We need the piece that separates the two live ends of a vacuum interrupter, and that forms part of its vacuum wall.

It must give at least 14 mm of surface path outside, at 1000 V and 8 kV impulse. Take the front end as datum. A metal ring, 27.9 mm in bore and 36.5 mm outside, is brazed on there, and a shield's step of 27.1 mm diameter, drawn in 0.4 mm stainless steel, reaches 2.1 mm into your piece. On the rear end sits a ring 35.5 mm outside, with a collar of 27.1 mm that reaches in 1 mm. Both pilots only centre the stack. Between them the shield is 21.5 mm across and needs at least 2.5 mm of vacuum round it.

The furnace reaches about 800 °C. Outside there is air pressure and industrial dust. We need 15,000 a year.

The piece must insulate, hold vacuum and survive brazing, so it is alumina: pressed, fired, then ground on the ends. Those ends are metallised and nickelled so that filler wets them.

A plain tube 15 mm long gives the 14 mm path with 1 mm in hand, and needs no ribs. The outside is 35.5 mm, level with the rear ring, and the bore is 27.5 mm. That leaves an even 4 mm wall, which shrinks evenly in firing, and 3 mm of vacuum to the shield.

The bore stays as fired. It may vary by about 1%, or 0.28 mm, and the pilots have 0.4 mm of play, so they enter even the smallest bore with 0.12 mm to spare. In the furnace the shield's stainless step grows about 0.23 mm more than the bore, so in the smallest bore it presses by about 0.11 mm. But its 0.4 mm sheet yields at about 100 MPa at that heat. The step, the floor and flange that brace it and the sheet next to them have a section of no more than about 6 mm², so they pull each side of the tube with at most 6 × 100 = 600 N. Even if only the 2.1 mm of alumina round the step held that, it would be pulled with 600 / (2.1 × 4) = 71 MPa, and it bears well over 100 MPa. Grinding the bore would gain nothing.

Chamfers of 0.3 mm protect the bore's edges from chipping. They leave a flat land 3.7 mm wide at each end for the seams.

The part in build123d (millimetres):

```python
"""Insulator, ground to length (stock = 0). As fired, it has stock on both ends."""

from build123d import *

EDGE = 0.3  # chamfer of the bore's edges
TUBE_D = 35.5
CERAMIC_L = 15
CERAMIC_BORE = 27.5
UP = (Align.CENTER, Align.CENTER, Align.MIN)
stock = 0

with BuildPart() as insulator:
    Cylinder(TUBE_D / 2, CERAMIC_L + 2 * stock, align=UP)
    Hole(CERAMIC_BORE / 2)
    chamfer(insulator.edges().filter_by(GeomType.CIRCLE).group_by(SortBy.RADIUS)[0], EDGE + stock)

result = insulator.part
```
